This is the biting piece of a lift's safety catch, which must seize an upright steel rod if a chain breaks. Measure from the catch's pivot. The rod, 19.05 mm in diameter, is centred 82 mm out, with a fixed shoe 0.5 mm behind it. The catch is two 8 mm plates, 38 mm apart, each with a 25.3 mm square window. The window's centre is 63.5 mm from the pivot, 24 degrees below level. Fixed plates 56.2 mm apart enclose the catch. Tipping raises the piece toward the rod, 24 degrees at most, and it must grip within 12. It has to clear the rod while the catch is upright. It carries 41 kN at rest and about 82 kN caught suddenly. Oil may be on the rod. 1,600 a year.

The grip has to tighten by itself, even on an oily rod. I put the tooth crests on an arc of 76 mm radius, centred 12 mm off the pivot. It meets the rod at a steady 9 degrees, so it locks at a friction of tan 9° = 0.16, and the falling load rolls it in. Smooth oiled steel gives only about 0.1, so on an oily rod it locks only if the sharp teeth cut through the film and bite. Upright it stands 2 mm off the rod. It touches at 6.9 degrees and pinches at about 10.6 with the pivot's play taken up. About 3 mm of bite remains by 24 degrees; the holding force needs a drop test, on an oiled rod too.

It is sawn from 25 mm square 42CrMo4, and five sharp teeth are milled at 5 mm pitch with 90 degree grooves, then hardened to 52 HRC. Welding would soften them, so the piece is loose in the windows. At 55.6 mm long it is held captive by the fixed plates.

CAD program (FreeCAD, mm):

```python
"""Pawl. A toothed eccentric about the catch's pivot. It locks on the rod at a friction of 0.16, and the load rolls it in.

The origin is the pivot. The piece is drawn level along x; in the upright catch it points 24 degrees below level.
"""

from math import sqrt
import FreeCAD as App
import Part
from FreeCAD import Vector

PLATE = 10
CROSS_W = 76.2
CROSS_GAP = CROSS_W - 2 * PLATE
PAWL_R = 76
PAWL_OFFSET = 12
PAWL_W, PAWL_BAR, PAWL_BACK, PAWL_PITCH, PAWL_PLAY = 25, 25, 51, 5, 0.3
PAWL_L = CROSS_GAP - 2 * PAWL_PLAY  # shut in between the fixed plates
PAWL_CRESTS = [(sqrt(PAWL_R ** 2 - (n * PAWL_PITCH + PAWL_OFFSET) ** 2), n * PAWL_PITCH) for n in range(-3, 4)]
PAWL_ROOTS = [((x0 + x1 - PAWL_PITCH) / 2, (y0 + y1 + x0 - x1) / 2) for (x0, y0), (x1, y1) in zip(PAWL_CRESTS, PAWL_CRESTS[1:])]

teeth = [point for pair in zip(PAWL_CRESTS, PAWL_ROOTS) for point in pair] + [PAWL_CRESTS[-1]]
outline = [(0, PAWL_CRESTS[0][1])] + teeth + [(0, PAWL_CRESTS[-1][1])]
outline.append(outline[0])
profile = Part.makePolygon([Vector(x, y, -PAWL_L) for x, y in outline])
toothed = Part.Face(profile).extrude(Vector(0, 0, 2 * PAWL_L))

pawl = Part.makeBox(
    PAWL_BAR, PAWL_W, PAWL_L, Vector(PAWL_BACK, -PAWL_W / 2, -PAWL_L / 2)
).common(toothed)

result = pawl
Part.show(result)
```
